Behind the robot's cargo bay we need a cross wall between the two side frames. It carries the computer and holds the lid's drive. Heights are from the ground, y from the centre line; the wall's front face is at x = -126.

The frames' inner faces are at y = ±135, with 4.1 mm holes 15 mm behind the front face at heights 315, 425 and 535. The 1.3 kg computer hangs on the rear side, on M4 screws at y = ±50, heights 317 and 483. The lid drive's bracket takes two M4 screws at y = 33, heights 514 and 540, and pulls with up to 46 N.

Near the top, a foam collar presses on the front face between y = ±126. The lid's hinge arms swing past at y = ±127.5, reaching down to height 561, and the shut lid comes down to height 622. One per robot, 60 robots a year.

The loads are small, so the wall's real job is to brace the frames and give everything a flat seat. I laser-cut it from 2 mm 5052 and bend one flange back along each side.

The flanges are 24 mm deep and span exactly 270 mm outside, to sit against both frames. Three rivets a side go through them. Rivets suit a joint that is never undone, and so the wall stops the frames from leaning sideways.

The six M4 points get clinched nuts, because the front of the wall disappears behind the cargo liner and nobody could hold a loose nut there.

The flanged part ends at height 552. Above it a plain upstand, 252 mm wide, rises to 619. It backs the foam collar across its full width, yet stays 1.5 mm inside the hinge arms and 3 mm under the shut lid. Carrying the flanges up there would put them in the arms' way.

The part in CadQuery (millimetres):

```python
"""Rear wall. X is the height above the ground, Y is measured from the centre line, and Z points backward from the front face."""

import cadquery as cq

CLINCH = {3: (4.2, 6.3, 1.5), 4: (5.4, 7.9, 2), 5: (6.4, 8.7, 2), 6: (8.75, 11.05, 4)}  # hole, body, height
RIVET_HOLE = 4.1
SHEET, BEND_R, FRAME_Y = 2, 2, 135
REAR_WALL_Z = (296, 552)
REAR_RIVET_Z = (315, 425, 535)
UPSTAND_Z = 619
WALL_FLANGE, WALL_RIVET = 24, 15
LINER_Y = 126
WORM_BRACKET_Z, WORM_BRACKET_Y = (514, 540), 33
COMPUTER_Z = 400
COMPUTER_SCREWS = [(x, y) for x in (-50, 50) for y in (-83, 83)]

REAR_WALL_NUTS = [(COMPUTER_Z + z, y) for y, z in COMPUTER_SCREWS] + [(z, WORM_BRACKET_Y) for z in WORM_BRACKET_Z]  # (height, y)


def rear_wall():
    inner_y = FRAME_Y - SHEET
    wall = (
        cq.Workplane("YZ", origin=(REAR_WALL_Z[0], 0, 0))
        .polyline([
            (-FRAME_Y, 0),
            (FRAME_Y, 0),
            (FRAME_Y, WALL_FLANGE),
            (inner_y, WALL_FLANGE),
            (inner_y, SHEET),
            (-inner_y, SHEET),
            (-inner_y, WALL_FLANGE),
            (-FRAME_Y, WALL_FLANGE),
        ])
        .close()
        .extrude(REAR_WALL_Z[1] - REAR_WALL_Z[0])
    )
    wall = wall.edges("|X").edges(">>Z[1]").fillet(BEND_R)
    wall = wall.edges("|X").edges("<Z").fillet(BEND_R + SHEET)

    # it rises between the hinge arms, behind the foam collar
    upstand = (
        cq.Workplane("XY", origin=(REAR_WALL_Z[0], 0, 0))
        .box(UPSTAND_Z - REAR_WALL_Z[0], 2 * LINER_Y, SHEET, centered=(False, True, False))
        .edges("|Z and >X")
        .fillet(4)
    )
    wall = wall.union(upstand)

    nut_holes = cq.Workplane("XY").pushPoints(REAR_WALL_NUTS).circle(CLINCH[4][0] / 2).extrude(SHEET)
    rivet_holes = (
        cq.Workplane("XZ")
        .pushPoints([(z, WALL_RIVET) for z in REAR_RIVET_Z])
        .circle(RIVET_HOLE / 2)
        .extrude(FRAME_Y + 1, both=True)
    )
    return wall.cut(nut_holes).cut(rivet_holes)


result = rear_wall()
```
